A tool post hangs and turns at the end of a 60 mm square steel arm, and this piece houses its bearings. Heights are from the arm's underside. Two taper roller bearings, 25 x 47 x 15 mm with cups 11.5 mm wide, face apart, with their cone backs at -2 and +63 mm. A 47 mm seal, 7 mm wide, sits below them. The post and load weigh about 800 N and tilt the bearings with about 120 N m, which turns with the post. A cap on the post has its underside at 66 mm. From it a 6 mm peg reaches down 6 mm at a radius of 28.5 mm, and must stop the post against 200 N m at 171° either way from where the peg points straight away from the arm. Below -20 mm the space belongs to a brake. 150 a year.

One turned piece holds both bearings in line. It is 68 mm in diameter, wider than the arm, so the arm's end can be coped round it and welded. It is 75 mm long, from -10 to +65 mm. S355 hollow bar suits the weld and saves boring.

The load turns with the cones, so the cups would creep if loose; their seats are 46.96 mm. A 39 mm bore between them leaves shoulders for both. The seats are bored after welding. The track is milled then too, because the arm's top seam, at +60 mm, lies against the 2.3 mm wall outside it.

The peg runs in a track 6.4 mm wide, milled in the top face. It is 5.5 mm deep and ends level with the upper cup, so the 1.8 mm wall beside it supports no bearing. At the stop the peg presses with 200 / 0.0285 = 7 kN, or 234 MPa over its 5 mm depth.

CAD program (CadQuery, mm):

```python
"""Tip boss. z = 0 is its lower end, 10 mm below the arm's underside; x points along the arm, away from it."""

import math
import cadquery as cq

SWIVEL_SWING = 171
LEAD_IN = 0.5
POST_BEARING = (25, 47, 15, 11.5)
CUP_PRESS = 0.04
CUP_SHOULDER = 4
TIP_D = 68
TIP_L = 75
TIP_LOW_SEAT = 23
TIP_HIGH_SEAT = 17
POST_PEG = (6, 22)
POST_PEG_R = 28.5
PEG_PLAY = 0.4
POST_TRACK_DEPTH = 5.5


def two_seats(body, bearing, low, high):
    """Bore a housing for two opposed cups."""
    seat_d = bearing[1] - CUP_PRESS
    return (
        body.faces(">Z").workplane().hole(bearing[1] - 2 * CUP_SHOULDER)
        .faces("<Z").workplane().hole(seat_d, low)
        .faces(">Z").workplane().hole(seat_d, high)
    )


def stop_track(radius, peg, swing, z, depth):
    """The groove in which a peg runs from stop to stop, about +x."""
    end = math.radians(swing) - PEG_PLAY / 2 / radius
    inner = radius - (peg + PEG_PLAY) / 2
    outer = radius + (peg + PEG_PLAY) / 2
    x, y = math.cos(end), math.sin(end)
    return (
        cq.Workplane("XY", origin=(0, 0, z))
        .moveTo(outer * x, -outer * y)
        .threePointArc((outer, 0), (outer * x, outer * y))
        .tangentArcPoint((inner * x, inner * y), relative=False)
        .threePointArc((inner, 0), (inner * x, -inner * y))
        .tangentArcPoint((outer * x, -outer * y), relative=False)
        .close()
        .extrude(-depth)
    )


boss = cq.Workplane("XY").circle(TIP_D / 2).extrude(TIP_L)
boss = two_seats(boss, POST_BEARING, TIP_LOW_SEAT, TIP_HIGH_SEAT)

# each outer corner has a lead-in: both ends, then the shoulders between the seats
boss = boss.faces("<Z or >Z").edges().chamfer(LEAD_IN)
boss = boss.edges("%CIRCLE").edges(cq.selectors.RadiusNthSelector(0)).chamfer(LEAD_IN)

boss = boss.cut(stop_track(POST_PEG_R, POST_PEG[0], SWIVEL_SWING, TIP_L, POST_TRACK_DEPTH))

result = boss
```
